- Closes the front of a compressed air regulator and frames its pressure gauge. Datum: the body's front face and the gauge axis.
- Body: 52 mm wide, with a front pocket 48 mm wide (sides drafted 1.5°) from 29.5 mm below to 35 mm above the axis. Each side wall has two windows, centred 20.5 mm above and below the axis, 7 mm high, starting 3.4 mm behind the face.
- Gauge: dial 8 mm in front of the face; screw heads at ±20.5 mm reach 4.4 mm.
- Lens: 29.8 mm square, its front curved at 46.25 mm radius and reaching 14 mm. Its 34 x 32 mm flange ends 6.3 mm in front of the face and must be held in.
- A cap sits on top, 32 mm above the axis, with two 4.1 mm press-fit pegs 26 mm apart, 6 mm in front of the face.
- Pushed on by hand, no screws. Indoors, 5 to 50 °C, oil mist. 60,000 a year.

Snap hooks decide the material: PA6 is tough enough for short arms, and moulding forms them with the shell. Side slides free the barbs.

The shell is 2 mm thick, 52 mm wide and 63 mm high. Its front follows the lens's 46.25 mm curve, so the two run flush. A 30 mm square opening passes the lens. Beside it the front drops to flat bays 8.4 mm from the body, close to the dial's level, so the dial can also be read through the lens's sides. The back of that wall lies at 6.4 mm and traps the lens flange with 0.1 mm of play while the cover sits against the body. The barbs have about 0.2 mm of slack in the windows, which taper inwards, so the cover can lift and the flange's play grows to about 0.3 mm.

Four hooks, 6 mm wide with arms about 0.8 mm thick, reach into the pocket. Each barb catches about 0.4 mm behind the window's edge. Bending an arm that far over 3.9 mm strains it about 3%. Two 4 mm holes in the top wall take the cap's pegs, which are 0.1 mm larger and so hold by their press fit.

The model, in build123d:

```python
"""Front cover."""

from math import radians, tan
from build123d import *

DRAFT = 0.6
PLAY = 0.2
WIDTH = 62
BLOCK_W = 52
FACE, SIDE = WIDTH / 2, BLOCK_W / 2
PORT_Z = 46
PAD_W = 48
GROOVE_OFF = 21.5
GROOVE_H = 5
CATCH_W = 3.5
CATCH_H = 7
CATCH_OFF = GROOVE_OFF - (CATCH_H - GROOVE_H) / 2
POCKET_W = 48
COVER_Z0, COVER_Z1, COVER_EDGE, COVER_CROWN, COVER_WALL = 15, 78, 6, 14, 2
LENS = 30
SCOOP_DEPTH = 8.4
PEG_X, PEG_Y, PEG_D = 13, 6, 4
UNDER = (Align.CENTER, Align.CENTER, Align.MAX)
CUT, COMMON = Mode.SUBTRACT, Mode.INTERSECT


def lean(length, angle=DRAFT):
    return length * tan(radians(angle))


def turned(*points):
    """An outline of (radius, height) revolved about z; a third number rounds that corner."""
    with BuildPart() as part:
        with BuildSketch(Plane.XZ) as outline:
            Polygon(*[p[:2] for p in points], align=None)
            for r, z, radius in (p for p in points if len(p) == 3):
                fillet(outline.vertices().sort_by_distance((r, z, 0))[0], radius)
        revolve(axis=Axis.Z)
    return part.part


def tapered(plane, centre, width, height, depth, draft=DRAFT):
    """A drafted rectangular pad that stands on a plane."""
    with BuildPart() as part:
        with BuildSketch(), Locations(centre):
            Rectangle(width, height)
        extrude(amount=depth, taper=draft)
    return plane * part.part


def crown(inset, z0, z1, draft=0):
    """All that lies behind the cover's curved front, less an inset; y = 0 is the body's front face."""
    rise = COVER_CROWN - COVER_EDGE
    radius = (SIDE**2 + rise**2) / (2 * rise)
    return Pos(0, radius - COVER_CROWN) * turned((0, z0), (radius - inset, z0), (radius - inset - lean(z1 - z0, draft), z1), (0, z1))


height, middle, wall = COVER_Z1 - COVER_Z0, (0, (COVER_Z0 + COVER_Z1) / 2 - PORT_Z), COVER_WALL
scoop = Plane.XZ.offset(SCOOP_DEPTH)
with BuildPart() as room:
    add(tapered(Plane.XZ, middle, BLOCK_W - 2 * wall, height - 2 * wall, COVER_CROWN))
    add(crown(wall, -height, height), mode=COMMON)
    add(tapered(scoop.offset(-wall), (0, 0), WIDTH, LENS + 2 * wall, COVER_CROWN, -DRAFT), mode=CUT)
with BuildPart() as cover:
    add(tapered(Plane.XZ, middle, BLOCK_W, height, COVER_CROWN + 1))
    add(crown(0, -height, height), mode=COMMON)
    chamfer(cover.faces().filter_by(GeomType.CYLINDER).edges(), 0.3)
    add(room.part, mode=CUT)
    add(tapered(scoop, (0, 0), WIDTH, LENS + 0.1, COVER_CROWN, -DRAFT), mode=CUT)
    Box(LENS, 2 * COVER_CROWN, LENS, mode=CUT)
    # Hooks into the body's side windows
    arm, catch = POCKET_W / 2 - PLAY, FACE - PAD_W / 2 - CATCH_W + PLAY
    for z in (-CATCH_OFF, CATCH_OFF):
        with BuildSketch(Plane.XY.offset(z)):
            Polygon((arm - 0.9, -6.5), (arm + 0.7, -5.5), (arm + 0.7, 0), (arm, 0), (arm, catch), (arm + 0.5, catch), (arm + 0.5, catch + 0.2),
                    (arm, catch + 1.3), (arm - 0.75, catch + 1.3), align=None)
            mirror(about=Plane.YZ)
        extrude(amount=CATCH_H / 2 - 0.5, both=True)
    with Locations((0, -PEG_Y, COVER_Z1 - PORT_Z)), GridLocations(2 * PEG_X, 0, 2, 1):
        Cylinder(PEG_D / 2, 2 * wall, align=UNDER, mode=CUT)

result = cover.part
```
